A 30 kg benchtop centrifuge (4,000 a year) needs a chassis floor whose top lies 27 mm above the bench; positions are (right,back) from the rotor axis, in mm. It rests through a plinth on feet at (±130,-170) and (±130,290), and takes M4 housing screws 47 mm above the bench, at y -130 in side walls at x ±155.5 and at x ±60 in the back wall at y 317. It carries, by M4: latch frame (0/±95,-184), bulkhead (-90/0/72,175) and (±102.5,135), supply (±55,108±32), condenser (131±11,245±56), inlet bracket (139,12/96), relay (80,15±20), resistor (-121±18.5,-13.5±29), earth studs (112,8), (140,130), (-55,-28); by M3: drive board (0/±73,-117±38); by M6: posts (±88,±88), compressor (-48±68,246±51) and motor buffers at radius 58, at 30°, 150° and 270°; an 8 mm drain passes at (85,-35), and the 80 mm motor, with 20 mm lugs reaching radius 68, leaves downward.

Most of the machine hangs on this floor, so stiffness sets the gauge. With 294 N spread over the 460 mm between feet, a plain sheet 295 mm wide and 4 mm thick sags 5 x 294 x 460³ / (384 x 210,000 x 1,573) = 1.1 mm; 3 mm would sag 2.4 times as much. The same 4 mm gives an M4 thread nearly six turns, so many units screw down without nuts.

I laser-cut it from galvanised DX51D and bend up four 24 mm tabs for the housing screws. The sheet's edge stops 8 mm inside the tabs' outer faces, just where their bends begin, so no relief cuts are needed.

The motor passes an 88 mm opening with three slots 23 mm wide. The slots are turned 30 degrees from the buffers, so there is solid sheet under each buffer. With its screws and vibration sensor out, the motor is turned by 30 degrees and its lugs drop through with 1.5 mm to spare on each side.

The model, in build123d:

```python
"""Base plate."""

from math import cos, radians, sin, tan
from build123d import *

HALF = 159.5
BACK = 321
SEAM = 31
WALL = 3.5
DRAFT = 1.5
SIDE_SCREW_Y, SIDE_SCREW_Z, BACK_SCREW_X = -130, 47, 60
FEET = [(x, y) for x in (-130, 130) for y in (-170, 290)]
DRAIN = (85, -35)
EAR_X = 118.5
BASE_T = 4
BASE = 27
UNDER = BASE - BASE_T
FRAME_Y = -168
BULKHEAD_Y = 159
FRAME_SCREWS = [(x, FRAME_Y - 16) for x in (-95, 0, 95)]
BULKHEAD_SCREWS = [(x, BULKHEAD_Y + 16) for x in (-90, 0, 72)]
CHEEK_SCREWS = [(s * (EAR_X - 16), BULKHEAD_Y - 24) for s in (-1, 1)]
BRACKET_SCREWS = [(139, 12), (139, 96)]
EARTH_STUDS = [(112, 8), (140, 130), (-55, -28)]
POSTS = [(x, y) for x in (-88, 88) for y in (-88, 88)]
MOUNTS = [(58 * cos(radians(a)), 58 * sin(radians(a))) for a in (30, 150, 270)]
DRIVE_AT = (0, -117, UNDER + 10)
DRIVE_HOLES = [(x, y) for x in (-73, 0, 73) for y in (-38, 38)]
STANDOFFS = [(DRIVE_AT[0] + x, DRIVE_AT[1] + y) for x, y in DRIVE_HOLES]
SUPPLY, RELAY, RESISTOR, COMPRESSOR, CONDENSER = (0, 108), (80, 15), (-121, -13.5), (-48, 246), (131, 245)
SUPPLY_SCREWS = [(SUPPLY[0] + x, SUPPLY[1] + y) for x in (-55, 55) for y in (-32, 32)]
RELAY_SCREWS = [(RELAY[0], RELAY[1] + y) for y in (-20, 20)]
RESISTOR_SCREWS = [(RESISTOR[0] + x, RESISTOR[1] + y) for x in (-18.5, 18.5) for y in (-29, 29)]
COMPRESSOR_SCREWS = [(COMPRESSOR[0] + x, COMPRESSOR[1] + y) for x in (-68, 68) for y in (-51, 51)]
CONDENSER_SCREWS = [(CONDENSER[0] + x, CONDENSER[1] + y) for x in (-11, 11) for y in (-56, 56)]
CUT = Mode.SUBTRACT
X, Y, Z = Vector(1, 0, 0), Vector(0, 1, 0), Vector(0, 0, 1)


def outline(points):
    """A closed sketch through (x, y) or (x, y, corner radius)."""
    with BuildSketch() as sketch:
        Polygon(*[p[:2] for p in points], align=None)
        for x, y, radius in (p for p in points if len(p) == 3):
            fillet(sketch.vertices().sort_by_distance((x, y, 0))[0], radius)
    return sketch.face()


def both_sides(half):
    return half + [(-p[0], *p[1:]) for p in half[::-1] if p[0]]


def prism(plane, points, length, mode=Mode.ADD):
    extrude(plane * outline(points), length, dir=plane.z_dir, mode=mode)


def rods(places, d, length, mode=Mode.ADD, along=Z, end_d=None):
    """Cylinders, or cones that end at end_d."""
    planes = [Plane(Vector(p), z_dir=along) for p in places]
    add([Solid.make_cone(d / 2, end_d / 2, length, p) if end_d else Solid.make_cylinder(d / 2, length, p) for p in planes], mode=mode)


def level(points, z):
    return [(x, y, z) for x, y in points]


def angle_section(u, v, leg_u, leg_v, t):
    """A bent angle with its outer corner at (u, v), signed legs and an inside radius of t."""
    a, b = u + t * leg_u / abs(leg_u), v + t * leg_v / abs(leg_v)
    return [(u, v, 2 * t), (u + leg_u, v), (u + leg_u, b), (a, b, t), (a, v + leg_v), (u, v + leg_v)]


def lean(z):
    return (z - SEAM) * tan(radians(DRAFT))


SEAT_DEPTH = lean(SIDE_SCREW_Z) + 1.2
WALL_SCREWS = [*(Plane((s * (HALF - SEAT_DEPTH), SIDE_SCREW_Y, SIDE_SCREW_Z), z_dir=X * s) for s in (-1, 1)),
               *(Plane((s * BACK_SCREW_X, BACK - SEAT_DEPTH, SIDE_SCREW_Z), z_dir=Y) for s in (-1, 1))]

side, back = HALF - lean(53) - WALL, BACK - lean(53) - WALL  # outer faces of the four tabs
with BuildPart() as base:
    prism(Plane.XY.offset(UNDER), both_sides([(118, -203, 10), (side - 2 * BASE_T, -183, 10), (side - 2 * BASE_T, back - 2 * BASE_T, 10)]), BASE_T)
    for s in (-1, 1):
        prism(Plane.XZ.offset(-SIDE_SCREW_Y - 12), angle_section(s * side, UNDER, -s * 10, 30, BASE_T), 24)
        prism(Plane.YZ.offset(s * BACK_SCREW_X - 12), angle_section(back, UNDER, -10, 30, BASE_T), 24)
    for seat in WALL_SCREWS:
        rods([seat.origin], 4, 8, CUT, -seat.z_dir)
    for d, places in ((4, FEET + FRAME_SCREWS + BULKHEAD_SCREWS + CHEEK_SCREWS + BRACKET_SCREWS + RELAY_SCREWS + RESISTOR_SCREWS + EARTH_STUDS),
                      (4.2, STANDOFFS), (4.5, SUPPLY_SCREWS + CONDENSER_SCREWS), (6.6, POSTS + MOUNTS + COMPRESSOR_SCREWS), (12, [DRAIN]), (88, [(0, 0)])):
        rods(level(places, UNDER), d, BASE_T, CUT)
    with BuildSketch(Plane.XY.offset(UNDER).rotated((0, 0, 30))):  # turned by 30 degrees, the motor comes out below with its mounts
        for x, y in MOUNTS:
            SlotCenterPoint((x / 2, y / 2), (x, y), 23)
    extrude(amount=BASE_T, mode=CUT)

result = base.part
```
